Design the upright spindle of a bench mixer. It carries a belt pulley and a crank hub that supports the tray.

Datum: the upper face of the upper bearing, z upward. Two 6000 bearings (bore 10, width 8 mm, inner ring 15.1 mm outside) with a 10 mm spacer between them fill z = 0 to -26. A DIN 471 clip, 10 x 1, holds them from below. The shaft passes through a 22 mm hole just above the bearings.

The pulley (bore 8 mm, 16 mm long) sits at z = 7.2, with two set screws, 90° apart, at z = 10.7. The hub starts at z = 23.2; its 8 mm bore is 16.5 mm deep and its set screws are at z = 27.7 and 34.7. The lower end lies at z = -28.3 and takes a glued spigot, 6.1 mm across and 2.7 mm long, of a magnet holder.

Loads: 17 N m of bending when someone leans on the tray, and 0.45 N m of torque. 2,000 a year.

The 8 mm bores of pulley and hub fix the weakest section, so strength must come from the steel. At 7.97 mm, less the flat for the set screws, the section modulus is about 46 mm³, and 17 N m gives 17,000 / 46 = 370 MPa. Quenched and tempered 42CrMo4 yields at about 750 MPa. It is turned from bar and blackened.

The bearing seat is 10.005 mm, a light press in the inner rings. A 13 mm collar above it takes the thrust; it is smaller than the 15.1 mm ring, so it cannot rub on the outer one. The collar's top is the pulley's seat. The groove is the standard 9.6 x 1.1 mm.

One flat, 3.5 mm from the axis, runs from 1 mm above the pulley's seat to the top. It serves one of the pulley's set screws and both of the hub's, and any burr raised on it stays clear of the bores. The pulley's other screw bears on the round, where its burr can make the pulley hard to draw off. The upper end goes 15 mm into the hub and stops 1.5 mm short of its floor. The lower end has a bore of 6.2 x 3 mm for the spigot and its glue.

The model, in FreeCAD:

```python
"""Shaft. The brief's datum, the upper bearing's upper face, lies at z = 74.8 here."""

import FreeCAD as App
import Part
from FreeCAD import Vector

BRACKET_Z = 75
BORE = 10
BEARING_W = 8
JOURNAL_D = BORE + 0.005
SPACER_L, COLLAR_D = 10, 13
STACK = 2 * BEARING_W + SPACER_L
SEAT_DEPTH = STACK + 0.2
GROOVE_D, GROOVE_W = 9.6, 1.1  # DIN 471
SHAFT_D, SHAFT_FOOT, SHAFT_TOP, FLAT = 8, 46.5, 113, 3.5
MAGNET = (6, 3)
SHAFT_SHOULDER = BRACKET_Z - SEAT_DEPTH + STACK
PULLEY_Z = 82
SHAFT_GROOVE = SHAFT_SHOULDER - STACK - GROOVE_W
MAGNET_SEAT = (MAGNET[0] + 0.2, MAGNET[1])

sections = []
for d, low, high in ((JOURNAL_D, SHAFT_FOOT, SHAFT_GROOVE),
                     (GROOVE_D, SHAFT_GROOVE, SHAFT_GROOVE + GROOVE_W),
                     (JOURNAL_D, SHAFT_GROOVE + GROOVE_W, SHAFT_SHOULDER),
                     (COLLAR_D, SHAFT_SHOULDER, PULLEY_Z),
                     (SHAFT_D - 0.03, PULLEY_Z, SHAFT_TOP)):
    sections.append(Part.makeCylinder(d / 2, high - low, Vector(0, 0, low)))
shaft = sections[0].multiFuse(sections[1:]).removeSplitter()

end_edges = [e for e in shaft.Edges
             if min(abs(e.CenterOfMass.z - SHAFT_FOOT), abs(e.CenterOfMass.z - SHAFT_TOP)) < 1e-3]
shaft = shaft.makeChamfer(0.4, end_edges)

shaft = shaft.cut(Part.makeCylinder(MAGNET_SEAT[0] / 2, MAGNET_SEAT[1], Vector(0, 0, SHAFT_FOOT)))
# flat for the set screws of pulley and hub
shaft = shaft.cut(Part.makeBox(2, SHAFT_D, SHAFT_TOP, Vector(-FLAT - 2, -SHAFT_D / 2, PULLEY_Z + 1)))

result = shaft
Part.show(result)
```
